An opening in the side of a motor's cast rear cover lets a technician reach a set screw inside, and must otherwise be shut against dust and splashing coolant. From the floor of an 18 mm wide seat, sunk about 2 mm into the cover's side, the hole goes 5.1 mm through to the inside; an O-ring of 12 × 1.5 mm lies in a counterbore 15 mm wide and 1.15 mm deep at its mouth, and the rest is tapped M12 × 1. Nothing may stand out noticeably from the cover, and a workshop screwdriver should open it; 5,000 a year.

Only the O-ring loads this closure, so a short screw plug will do. It is turned from free-cutting brass and painted like the cover.

The 16 mm head spans the 15 mm counterbore and bears on the floor of the seat. That squeezes the O-ring from 1.5 to 1.15 mm, a quarter, however hard the plug is tightened. The head is 2.2 mm high and the seat about 2 mm deep, so it stands out by only about 0.2 mm.

Below the head a 10.6 mm neck, 1.5 mm long, gives the threading tool its run-out and keeps the thread's edges off the O-ring. The plug is 5.5 mm long under the head, so it engages the tapped hole for 3.4 mm, about three turns. A chamfer starts it.

The slot is 2 mm wide and 1.4 mm deep, for a broad screwdriver, and leaves 0.8 mm of head beneath it.

CAD program (OpenSCAD, mm):

```openscad
// Side plug. Closes the opening in the rear cover's side that leads to the set screw inside.

$fn = 96;

// chamfers
lead_in = 0.5;
break = 0.3;

plug_thread = 12;
plug_head = 16;
plug_head_h = 2.2;
plug_l = 5.5;
plug_slot = 2;
plug_slot_depth = 1.4;
plug_relief = 1.5;
plug_neck_d = 10.6;

eps = 0.01;

// (diameter, z) points
side_plug = [
    // thread
    [plug_thread - 4 * break, -plug_l],
    [plug_thread, 2 * break - plug_l],
    [plug_thread, -plug_relief],
    // relief
    [plug_neck_d, -plug_relief],
    [plug_neck_d, 0],
    // head
    [plug_head, 0],
    [plug_head, plug_head_h - lead_in],
    [plug_head - 2 * lead_in, plug_head_h],
];

// The half section of a round shape, through (diameter, z) points.
module section(points) {
    polygon([for (p = points) [p[0] / 2, p[1]]]);
}

module plug() {
    difference() {
        rotate_extrude()
            section(concat([[0, -plug_l]], side_plug, [[0, plug_head_h]]));

        // slot
        translate([-plug_head / 2 - eps, -plug_slot / 2, plug_head_h - plug_slot_depth])
            cube([plug_head + 2 * eps, plug_slot, plug_slot_depth + eps]);
    }
}

plug();
```
